Needed: the lower half of a pressure capsule, 4,000 a year. It holds the rim of a thin diaphragm and lets process gas in beneath it. Measure heights from the plate's underside.

- Diaphragm: alumina, Ø38 × 0.05, free to move within Ø30. Its rim is sealed to this plate by a 0.1 mm glass layer fired at about 630 °C.
- Support: a nickel-iron-cobalt nipple under the centre, with a flat land of Ø9, a pilot Ø4.4 × 1 and a Ø3 gas port. Its joint is gas-tight and made near 800 °C.
- Surrounding posts leave Ø39 free.
- The gas room under the diaphragm should stay below 0.5 cm³.
- Pressure: up to 5 bar absolute inside, 1 bar outside.
- Gases: chlorine, CF4, oxygen plasma.

The plate is alumina like the diaphragm, so the two shrink together after firing and the thin disc is not pulled or slackened. Pressing along the axis forms the stepped hole; after firing, both faces are lapped for the glass and the braze.

A recess Ø30 × 0.5 frees the diaphragm and leaves a flat rim 4 mm wide for the glass. It holds 0.35 cm³ of gas.

The plate is 3 mm thick, with 2.5 mm left under the recess. At 0.4 MPa net, a plate merely supported at Ø30 sees 1.2 × 0.4 × 15²/2.5² = 17 MPa. Even doubled at the centre hole, that is far below the 300 MPa of alumina.

The hole is Ø4.5, which gives the pilot 0.05 mm a side. The outer lower edge has a 0.3 mm chamfer.

The part in OpenSCAD (millimetres):

```openscad
// Lower plate.

$fn = 96;

EDGE = 0.3;
PILOT_HOLE = 4.5;
CELL_D = 38;
FREE_D = 30;
LOWER_T = 3;
RECESS_H = 0.5;
eps = 0.01;

// A disc standing on z = 0, its lower rim chamfered.
module disc(d, h, edge) {
    rotate_extrude()
        polygon([
            [0, 0],
            [d / 2 - edge, 0],
            [d / 2, edge],
            [d / 2, h],
            [0, h]
        ]);
}

difference() {
    disc(CELL_D, LOWER_T, EDGE);

    // pilot hole
    translate([0, 0, -eps])
        cylinder(d = PILOT_HOLE, h = LOWER_T + 2 * eps);

    // recess in the top
    translate([0, 0, LOWER_T - RECESS_H])
        cylinder(d = FREE_D, h = RECESS_H + eps);
}
```
